- Job: closes the rear window of a robot's base and carries the supply socket and the earth point.
- Datum: centre of the window, seen from outside. The window is 76 x 48 mm, in a flat, upright pad 104 mm wide that reaches 38 mm above the centre and 55 below.
- Four M3 threads in the pad, at ±44 across and ±30 up and down.
- Socket: M20 x 1 outside thread, 7 mm long, with a hexagon of 27 mm across flats that stays outside. Its 16 mm body reaches inward.
- Earth: an M4 press-in stud that points inward and takes a ring lug, clear of the socket's cores.
- The plug's 16 mm supply cable gets pulled and stepped on.
- Indoors, 100 a year.

A flat closure with a few holes is a laser part, then drilled and tapped in a jig. I choose 5052-H32, which resists corrosion without paint, so the earth connection is made on bare metal.

The plate is 100 x 72 mm with 4 mm corners. It overlaps the window by 12 mm all round and stays inside the pad.

The socket needs no nut if the plate itself is threaded. At 4 mm thick it gives four full turns of M20 x 1, and it is stiff enough for pulls on the cable.

Socket and stud lie 26 mm to either side of the centre, and 2 mm below it. Both then fall inside the window, with their centres 52 mm apart, which leaves room for the lug and the socket's cores. The stud is pressed into a plain 4 mm hole. Four 3.4 mm holes take the M3 screws.

CAD program (OpenSCAD, mm):

```openscad
// Connector plate.

$fn = 96;

PANEL = [100, 72, 4];
PANEL_SCREWS = [88, 60];
SOCKET_AT = [-26, 2];  // on the connector plate, with y down
EARTH_AT = [26, 2];
CORNER_R = 4;
SCREW_D = 3.4;
SOCKET_D = 20;
EARTH_D = 4;

module plate() {
    linear_extrude(PANEL[2])
        difference() {
            offset(r = CORNER_R)
                square([PANEL[0] - 2 * CORNER_R, PANEL[1] - 2 * CORNER_R], center = true);
            panel_holes();
        }
}

module panel_holes() {
    for (x = [1, -1], y = [1, -1])
        translate([x * PANEL_SCREWS[0] / 2, y * PANEL_SCREWS[1] / 2])
            circle(d = SCREW_D);
    translate(SOCKET_AT)
        circle(d = SOCKET_D);
    translate(EARTH_AT)
        circle(d = EARTH_D);
}

plate();
```
